- Front cover of a robot's charging dock, which stands on the floor at a wall.
- Datum: x forward, y left, z up from the floor; the dock's steel back has its front face at x -402.
- Back plate: 340 wide, z 5 to 272, corner radius 26 at the top. At the bottom it folds forward as a foot under the cover, z 1 to 3.
- Four posts stand on it at y ±115, z 70 and 165, ending at x -307 with M5 threads. M5 screws from behind the plate hold them, and go in last.
- A guide nose covers the front from y -162 to 162, z 48 to 184. Its 2.9 mm screws come from behind, at y ±140, z 85 and 150.
- Through the nose pass two charging pins, y ±30, z 108, and two beacons, y ±42, z 140.
- The robot's rounded tail must come close: nothing ahead of x -240. Docked, its bumper reaches x -260 in the middle, at z 189 to 198, and must not touch the cover.
- Mains cord: 24 mm bush in the right wall, x -322, z 85.
- UL 94 V-0. 2,000 a year.

With mains inside and a robot backing against it, the cover should be one closed shell. I mould it in ABS V0 with a 3 mm wall, open at the back, with sides that taper 1 degree toward the front.

The front is dished by 19 mm about an upright axis, so the robot's tail nests and the dock stands out less. It lies at x -264 in the middle and about -247 near the sides. That leaves 4 mm to the docked robot's bumper.

Four tubes run from the front face back to the posts. The M5 screws go down them and clamp a 2.5 mm floor on each post, so the shell is tied to the steel and not hung on its rim. All four mouths lie under the nose, which hides them.

One window, 106 × 58 mm, passes both pins and both beacons; four close holes would have to line up with the nose. The nose's screws get small flat pads, because the wall behind is curved. The cord's hole goes straight through the side wall.

The part in build123d (millimetres):

```python
"""Dock housing."""

import math
from build123d import *

DRAFT = 1.5
WALL = 3
STUD_Z = 108
ROCKER_Z = 140
EYE_Y = 42
PLATE_Z, DECK_Z = 76, 176
BASE_T = 5
PLATE_TOP = PLATE_Z + BASE_T
POST_L = DECK_Z - PLATE_TOP
M5 = 5.5
TAPPING_HOLE = 3.2
FLOOR = 2.5  # under a screw's head in a moulding
DOCK_X, DOCK_HALF, DOCK_Z, DOCK_CORNER = (-402, -245), 170, (5, 272), 26
DOCK_HOLLOW = 19  # how far its front is dished for the robot's tail
CORD_AT, CORD_HOLE = (-322, 85), 24


def grid(us, vs):
    return [(u, v) for u in us for v in vs]


def both(v):
    return (-v, v)


def at(point, up, along=None):
    """A place whose z is up: a screw's head side."""
    return Location(Plane(point, x_dir=along, z_dir=up))


FORE = (1, 0, 0)
AFT = (-1, 0, 0)
DOCK_POSTS = grid(both(115), (70, 165))  # (y, z)
NOSE_SCREWS = grid(both(140), (85, 150))


def rounded(points, radius):
    """A face through points in the xy plane, with rounded corners."""
    if sum(a[0] * b[1] - a[1] * b[0] for a, b in zip(points, [*points[1:], points[0]])) < 0:
        points = points[::-1]
    face = Face(Wire.make_polygon(points))
    return face.fillet_2d(radius, face.vertices()) if radius else face


def pad(length, width, radius):
    return rounded([(-length / 2, -width / 2), (length / 2, -width / 2), (length / 2, width / 2), (-length / 2, width / 2)], radius)


def flared(face, height, degrees=DRAFT):
    """A face raised along its normal, growing by the draft."""
    return Solid.extrude_taper(face, face.normal_at() * height, -degrees)


def cone(place, radius, z0, z1, degrees=1):
    """A round core along a place's z that grows from z0 to z1."""
    return place * Solid.make_cone(radius, radius + (z1 - z0) * math.tan(math.radians(degrees)), z1 - z0, Plane.XY.offset(z0))


def rod(place, d, z0, z1):
    return place * Solid.make_cylinder(d / 2, z1 - z0, Plane.XY.offset(z0))


DOCK_R = (DOCK_HALF ** 2 + DOCK_HOLLOW ** 2) / 2 / DOCK_HOLLOW
DOCK_WELLS = [at((DOCK_X[0] + POST_L, y, z), FORE) for y, z in DOCK_POSTS]
CORD_PLACE = at((CORD_AT[0], -DOCK_HALF + (CORD_AT[0] - DOCK_X[0]) * math.tan(math.radians(1)), CORD_AT[1]), (math.sin(math.radians(1)), -math.cos(math.radians(1)), 0))
CORD_BORE = at(CORD_PLACE.position, (0, -1, 0))


def dish(depth):
    """The round of the dock's front, about an upright axis."""
    return Solid.make_cylinder(DOCK_R + depth, 400, Plane((DOCK_X[1] - DOCK_HOLLOW + DOCK_R, 0, -50)))


def dock_front(y, depth=0):
    return DOCK_X[1] - DOCK_HOLLOW + DOCK_R - math.sqrt((DOCK_R + depth) ** 2 - y * y)


def dock_body(depth):
    back = Plane.YZ.offset(DOCK_X[0]) * Pos(0, sum(DOCK_Z) / 2) * pad(2 * (DOCK_HALF - depth), DOCK_Z[1] - DOCK_Z[0] - 2 * depth, DOCK_CORNER - depth)
    body = flared(back, 180, -1) - dish(depth)
    return body.fillet(7 - depth, body.faces().sort_by(Axis.X)[-1].edges())


NOSE_SEATS = [at((dock_front(y, WALL) - 1, y, z), AFT) for y, z in NOSE_SCREWS]

with BuildPart() as housing:
    add(dock_body(0) - dock_body(WALL))
    add([cone(p, 7.5, 0, 60) & dock_body(1) for p in DOCK_WELLS] + [rod(p, 8, -2.5, 0) for p in NOSE_SEATS])
    add([cone(p, 5.3, FLOOR, 70) for p in DOCK_WELLS] + [rod(p, M5, -1, 5) for p in DOCK_WELLS], mode=Mode.SUBTRACT)
    add([rod(p, TAPPING_HOLE, -8, 1) for p in NOSE_SEATS] + [rod(CORD_BORE, CORD_HOLE, -6, 1)], mode=Mode.SUBTRACT)
    with BuildSketch(Plane.YZ.offset(DOCK_X[1] - 30)):
        with Locations((0, (STUD_Z + ROCKER_Z) / 2)):
            RectangleRounded(2 * EYE_Y + 22, ROCKER_Z - STUD_Z + 26, 8)
    extrude(amount=20, mode=Mode.SUBTRACT)

result = housing.part
```
